- A cover on top of a driverless vehicle's rear bay, one on each side, that also holds an emergency stop button and a lamp.
- Frame: aluminium profiles with a clear opening of 195 x 700 mm.
- Beads line the opening. Their grooves are 3.3 mm wide; the floor of each groove lies 11 mm inside the opening's edge, and its lips reach 20 mm in.
- Button and lamp: both for 22.5 mm holes, on the long centreline, 250 and 140 mm from the panel's centre toward the vehicle's end. The button's disc is 70 mm across, the lamp 44 mm.
- Load: a hand striking the button.
- Seen by customers; wiped down often.
- 50 a year.

The bead's groove asks for 3 mm sheet, and the panel is seen and washed, so it is 5052 aluminium, anodised.

Its size follows from the groove floors with 0.2 mm of play on each edge: 195 - 22 - 0.4 = 172.6 mm by 700 - 22 - 0.4 = 677.6 mm. Each edge sits 8.8 mm deep in its groove. All four sides are held that way, so a blow on the button is carried to the frame all round and no screws show.

The two 22.5 mm holes are cut with the outline. At 110 mm apart they leave 53 mm between the button's disc and the lamp, enough for a hand to hit one and miss the other. Since both lie on the centreline, one shape fits the left and the right side. A dented panel is replaced by another flat blank, cut and anodised.

CAD program (OpenSCAD, mm):

```openscad
// Rear deck panel.

$fn = 96;

SIDE = 900;  // half width
END = 1700;  // half length
BAY = 920;  // the end bays begin here
PROFILE = 40;
HALF = PROFILE / 2;
STRINGER_X = 645;
STRINGER_L = END - BAY - 2 * PROFILE;
BAY_MID = (END + BAY) / 2;
BEAD_ROOT = 11;
PANEL_T = 3;
PANEL_PLAY = 0.2;
DECK_OPENING = SIDE - PROFILE - STRINGER_X - HALF;
BUTTON_HOLE = 22.5;
STOP_BUTTON_Y = 1560;
LAMP_Y = 1450;

w = DECK_OPENING;
h = STRINGER_L;

x = w / 2 - BEAD_ROOT - PANEL_PLAY;
y = h / 2 - BEAD_ROOT - PANEL_PLAY;

linear_extrude(PANEL_T)
    difference() {
        square([2 * x, 2 * y], center = true);
        for (hole_y = [STOP_BUTTON_Y, LAMP_Y])
            translate([0, BAY_MID - hole_y])
                circle(d = BUTTON_HOLE);
    }
```
